This wheel prints the hour, 0 to 23, in a time recorder. Distances run forward from the face of the head's plate, in mm.

- It turns freely on a 5 mm shaft that itself turns once an hour.
- A ratchet wheel of 24 teeth, 3 thick and 40 across with a 7.97 mm hole, is fixed to it and lies from 3.4 to 6.4. At rest, the steep faces of its two lowest teeth stand 7.5 degrees to either side of straight down. The pawl that steps it 15 degrees an hour, clockwise as seen from the front, reaches out to 6.2.
- On the shaft behind it a cam ends at 2.8. In front, the minute type wheel begins at 12.
- The type's face is 34 from the axis, and one figure must face straight down.
- Printing presses it with up to 80 N, through an inked ribbon and a window 4.6 wide in the shield below the ribbon.
- Yearly need: 300.

The wheel and its hub are one piece of free-cutting brass, which runs well on the steel shaft and machines cleanly.

Its length fills the room: from 3.0 to 11.8 mm, 0.2 clear of the cam and of the minute wheel. The 8.8 mm bore, 5.05 in diameter, keeps the disc from wobbling. At the back an 8 mm seat, 3.4 long, takes the ratchet by a press fit, 0.03 tight. A 20 mm shoulder backs the ratchet and holds the disc 1.6 clear of the pawl.

The disc is 68 mm across its figures and 4 thick. Plain pads would print no hour, so the 24 hours stand on the rim. The ground round them is cut 1 mm deep, which keeps their faces at 34. The pitch is 2π × 34 / 24 = 8.9 mm. A figure faces down, provided that the ratchet is pressed on with the steep faces of its teeth midway between the figures. Two 5.5 mm holes hold the disc while the ground is milled.

The minute prints in front of the hour, so the time reads from back to front: a figure's width runs along the axis and its height round the rim. The figures are mirrored and 3 mm high, which leaves 0.8 on either side in the 4.6 mm window. A digit is 1.4 wide, and two with their gap take 3.4 of the disc's 4 mm. The strokes are 0.4 wide and at least 0.6 apart, so that a 0.5 mm cutter passes between them; it rounds their inner corners. Seen from the front, the hours rise counter-clockwise round the rim, as the wheel turns clockwise.

The part in CadQuery (millimetres):

```python
"""Hour type wheel.

z = 0 is its back end, 3.0 in front of the face of the head's plate; z runs forward and +Y is up.
"""

import cadquery as cq

RUN = 0.05
CLEAR = {3: 3.4, 4: 4.5, 5: 5.5, 6: 6.6, 8: 9}
TYPE_R = 34
ARBOR_D = 5
GROUND_R, TYPE_HOLES = TYPE_R - 1, [(-17, 0), (17, 0)]
# strokes of a digit: place along the axis and up the figure, width and height
STROKES = [
    (0, 1.3, 1.4, 0.4),
    (0.5, 0.65, 0.4, 1.7),
    (0.5, -0.65, 0.4, 1.7),
    (0, -1.3, 1.4, 0.4),
    (-0.5, -0.65, 0.4, 1.7),
    (-0.5, 0.65, 0.4, 1.7),
    (0, 0, 1.4, 0.4),
]
# the strokes that make up each digit, 0 to 9
DIGITS = ["012345", "12", "01346", "01236", "1256", "02356", "023456", "012", "0123456", "012356"]

bore = ARBOR_D + RUN
edge = 0.3
blank = (
    cq.Workplane("XZ")
    .polyline([
        (bore / 2, 0),
        (4 - edge, 0),
        (4, edge),
        (4, 3.4),
        (10, 3.4),
        (10, 4.8),
        (TYPE_R, 4.8),
        (TYPE_R, 8.8 - edge),
        (TYPE_R - edge, 8.8),
        (bore / 2, 8.8),
    ])
    .close()
    .revolve(360, (0, 0, 0), (0, 1, 0))
)
hours = 24
z = 4.8

# the strokes stand where they print, so the figures are mirrored on the rim; 0 faces down
strokes = []
for hour in range(hours):
    for place, digit in enumerate(reversed(str(hour))):  # the units are in front
        for k in DIGITS[int(digit)]:
            along, up, width, height = STROKES[int(k)]
            stroke = cq.Workplane("XY", origin=(up, -TYPE_R, z + 2.9 - 2 * place + along)).box(height, 4, width)
            strokes.append(stroke.rotate((0, 0, 0), (0, 0, 1), hour * 360 / hours).val())

# the ground is cut away round the strokes, whose faces stay at TYPE_R
ground = (
    cq.Workplane("XY", origin=(0, 0, z))
    .circle(TYPE_R + 1)
    .circle(GROUND_R)
    .extrude(4)
)
# they hold it for milling
holes = (
    cq.Workplane("XY", origin=(0, 0, z))
    .pushPoints(TYPE_HOLES)
    .circle(CLEAR[5] / 2)
    .extrude(4)
)

result = blank.cut(ground.val().cut(*strokes)).cut(holes)
```
